Two of these, one on each side, hold the front ends of the links that raise a sprayer's boom; 80 a year, outdoors in spray. Each bolts through a 2 mm rear wall to an upright frame tube with M10 holes at 1,240, 1,305 and 1,370 mm above the soil, and carries two links on 20 mm pins at 1,425 and 1,185 mm. A link is 50 mm deep, runs 28 mm past its pin and swings from 29 degrees below level to 28 above, its bushed joint with shims, which are built up to suit, fills 54.6 mm between supports, and a pin sees up to 2.1 kN.

Both pins must stay parallel and at the right spacing, or the links bind. One channel that carries both does this better than two separate brackets, so I fold a U from 5 mm S235 plate and ream its cheeks in line.

- **Width:** 55 mm inside takes the 54.6 mm joint with 0.4 mm to spare. A folded U can miss its width by more than that, so the shims are built up to the gap as measured.
- **Reach:** the pins stand 47 mm from the wall, 42 mm from the channel's inner face. A link's corner sweeps √(28² + 25²) = 37.5 mm, so it turns freely.
- **Cheeks:** they run 20 mm past the pins' centres, which leaves 10 mm of steel outside each hole. At 2.1 kN the two cheeks bear about 10 MPa.
- **Length:** 380 mm, from 1,090 to 1,470 mm, covers both pins, with the three bolts between them.

Each cheek has holes for the two pins and no others. A spare pair, say at 1,120 and 1,335 mm, would stand 215 mm apart where the links need 240 mm, and links pinned there by mistake would tilt the boom as it rises. The rail is powder coated after small blocks that stop the pins from turning are welded on. The pin holes are reamed after that welding, plugged for the coat and greased at assembly: 0.08 mm of powder on the wall would narrow a hole by 0.16 mm, and the pins have only 0.06 mm of play.

The part in build123d (millimetres):

```python
"""Lift rail. Channel on the rear wall; its y is the height."""

from math import radians, tan
from build123d import *

clear = {3: 3.4, 4: 4.5, 5: 5.5, 6: 6.6, 8: 9, 10: 11, 12: 13.5, 16: 17.5}  # ISO 273 medium
link_spacing = 240
fork_t = 5
fork_gap = 55
fork_reach = 47
clevis_w = 40
pin_d = 20
pivot_z = 1425
lift_rail_zs, rail_bolt_zs = (1090, 1470), (1240, 1305, 1370)
HIGH = (Align.CENTER, Align.CENTER, Align.MAX)
X = Vector(1, 0, 0)
Z = Vector(0, 0, 1)


def facing(at, normal, x=None):
    """A place whose z is normal."""
    normal = Vector(normal).normalized()
    return Plane(at, x_dir=x or (X if abs(normal.X) < 1e-6 else Z.cross(normal)), z_dir=normal).location


def holes(face, spots, d, depth):
    """Holes into the piece being built, from the face at that place."""
    with Locations(*[face * Pos(*spot) for spot in spots]):
        Cylinder(d / 2, depth, align=HIGH, mode=Mode.SUBTRACT)


def flanged(t, facets, parents, neighbours=(), r=None, relief=0):
    """Sheet metal on the outer faces of a shell. facets: corner points, anticlockwise from outside. Facet k + 1 is folded from
    facet parents[k]; other edges that facets share with each other or with neighbours are open corners, to be welded."""
    r = r or t
    loops = [[Vector(p) for p in facet] for facet in (*facets, *neighbours)]
    normals = [sum((a.cross(b) for a, b in zip(loop, loop[1:] + loop[:1])), Vector()).normalized() for loop in loops]
    folds = {(k + 1, parent) for k, parent in enumerate(parents)}
    walls, tangents = [], {}
    for i, loop in enumerate(loops[:len(facets)]):
        lines = []
        for a, b in zip(loop, loop[1:] + loop[:1]):
            way, back, fold = (b - a).normalized(), 0, None
            for j, other in enumerate(loops):
                for c, d in zip(other, other[1:] + other[:1]):
                    if j != i and max((p - a).cross(way).length for p in (c, d)) < 0.01 and min((c - a).dot(way), (b - a).length) - max((d - a).dot(way), 0) > 1:
                        half, convex = tan(radians(normals[i].get_angle(normals[j])) / 2), normals[i].cross(normals[j]).dot(way) > 0
                        fold = j if {(i, j), (j, i)} & folds else None
                        back = (r + t * convex) * half if fold is not None else t * half + 0.2 * (j < len(facets))
            lines.append((a + normals[i].cross(way) * back, way, fold))
        corners = [p + u * ((q - p).cross(v).dot(normals[i]) / u.cross(v).dot(normals[i])) for (p, u, _), (q, v, _) in zip(lines[-1:] + lines, lines)]
        tangents |= {(i, fold): ends for (_, _, fold), ends in zip(lines, zip(corners, corners[1:] + corners[:1]))}
        walls.append(Solid.extrude(Face(Wire.make_polygon(corners)), normals[i] * -t))
    for child, parent in folds:
        (a, b), (c, d), n = tangents[parent, child], tangents[child, parent], normals[parent]
        way, hinge = (b - a).normalized(), n.cross(normals[child]).normalized()
        a, b = a + way * (max((d - a).dot(way), 0) + relief), a + way * (min((c - a).dot(way), (b - a).length) - relief)
        centre = a + n * (-(r + t) if hinge.dot(way) > 0 else r)
        walls.append(Solid.revolve(Face(Wire.make_polygon([a, b, b - n * t, a - n * t])), n.get_angle(normals[child]), Axis(centre, hinge)))
    add(walls)


def strips(section, y0, y1):
    """Facets of a sheet folded along y; section: (x, z) points, the outside to the left of their way."""
    return [[(a[0], y0, a[1]), (b[0], y0, b[1]), (b[0], y1, b[1]), (a[0], y1, a[1])] for a, b in zip(section, section[1:])]


fork_half = fork_gap / 2 + fork_t


def fork(y0, y1):
    """A folded U on z = 0, its cheeks across x, rising past the pin."""
    top = fork_reach + clevis_w / 2
    flanged(fork_t, strips([(fork_half, top), (fork_half, 0), (-fork_half, 0), (-fork_half, top)], y0, y1), [0, 1])


with BuildPart() as rail:
    fork(*lift_rail_zs)
    holes(facing((fork_half, 0, fork_reach), X), [(z, 0) for z in (pivot_z, pivot_z - link_spacing)], pin_d, 2 * fork_half)
    holes(Pos(0, 0, fork_t), [(0, z) for z in rail_bolt_zs], clear[10], fork_t)

result = rail.part
```
